A camera housing on an undersea vehicle lies in two upright aluminium cradles, one behind the other. Each stands on a narrow foot. A link on each side should hold them at their spacing when the housing is out, and make them share a push when it is in.

- The cradles are 20 mm thick, with their middles 243 mm apart.
- Each has an M6 tapped hole in the middle of its side edge, 99 mm above its foot. The side edges are flat and in line.
- A snagged cable can put 106 N m on one cradle, about its foot, fore and aft. Assume the two links must pass all of it on.
- The links come off with hand tools.
- Sea water; two links a year.

To pass on 106 N m at 99 mm height, the pair carries about 1,070 N, or 535 N each, as a push or a pull. A flat bar does that. I use 25.4 × 6.35 mm aluminium 6061-T6, the same family of metal as the cradles.

In tension, the section beside a screw hole is 18.8 × 6.35 = 119 mm², so the stress is only 4.5 MPa. Pushing is the harder case for a thin bar, but over 243 mm this one buckles at about 6 kN.

It is sawn to 263 mm, which ends it flush with the cradles' outer faces. Two 6.6 mm holes, 10 mm from the ends, clear the M6 screws. Drilled in a jig at 243 mm, they set the cradles' spacing. There is nothing to bend or weld, and two screws release it.

The part in build123d (millimetres):

```python
"""Side strap."""

import math
from collections import namedtuple
from build123d import *

Tube = namedtuple("Tube", "w h wall length mitres holes", defaults=((0, 0), ()))  # along X, w along Y; no wall: flat bar
Hole = namedtuple("Hole", "x face d both reamed", defaults=(True, False))  # drilled from that face, through one wall or both
UP = (Align.CENTER, Align.CENTER, Align.MIN)
NARROW = 25.4
CLEAR = {3: 3.4, 4: 4.5, 5: 5.5, 6: 6.6, 8: 9, 10: 11, 12: 13.5}
SADDLE_Y = (1897, 2140)
SADDLE_T = 20
STRAP_T = 6.35
SIDE_STRAP = Tube(NARROW, STRAP_T, 0, SADDLE_Y[1] - SADDLE_Y[0] + SADDLE_T, holes=[Hole(y - SADDLE_Y[0] + SADDLE_T / 2, "+Z", CLEAR[6]) for y in SADDLE_Y])


def drilled_from(tube, hole):
    """A hole's mouth, the way in and its depth."""
    way = -1 if hole.face[0] == "+" else 1
    size = tube.w if hole.face[1] == "Y" else tube.h
    mouth = (hole.x, -way * size / 2, 0) if hole.face[1] == "Y" else (hole.x, 0, -way * size / 2)
    return mouth, (0, way, 0) if hole.face[1] == "Y" else (0, 0, way), size if hole.both else tube.wall + 1


tube = SIDE_STRAP

first, last = (math.tan(math.radians(m)) * tube.w / 2 for m in tube.mitres)
with BuildPart() as part:
    with BuildSketch():
        Polygon((-first, -tube.w / 2), (tube.length - last, -tube.w / 2), (tube.length + last, tube.w / 2), (first, tube.w / 2), align=None)
    extrude(amount=tube.h / 2, both=True)
    if tube.wall:
        with BuildSketch(Plane.YZ.offset(-tube.w)):
            Rectangle(tube.w - 2 * tube.wall, tube.h - 2 * tube.wall)
        extrude(amount=tube.length + 2 * tube.w, mode=Mode.SUBTRACT)
    for hole in tube.holes:
        mouth, way, depth = drilled_from(tube, hole)
        with Locations(Plane(mouth, z_dir=way)):
            Cylinder(hole.d / 2, depth, align=UP, mode=Mode.SUBTRACT)

result = part.part
```
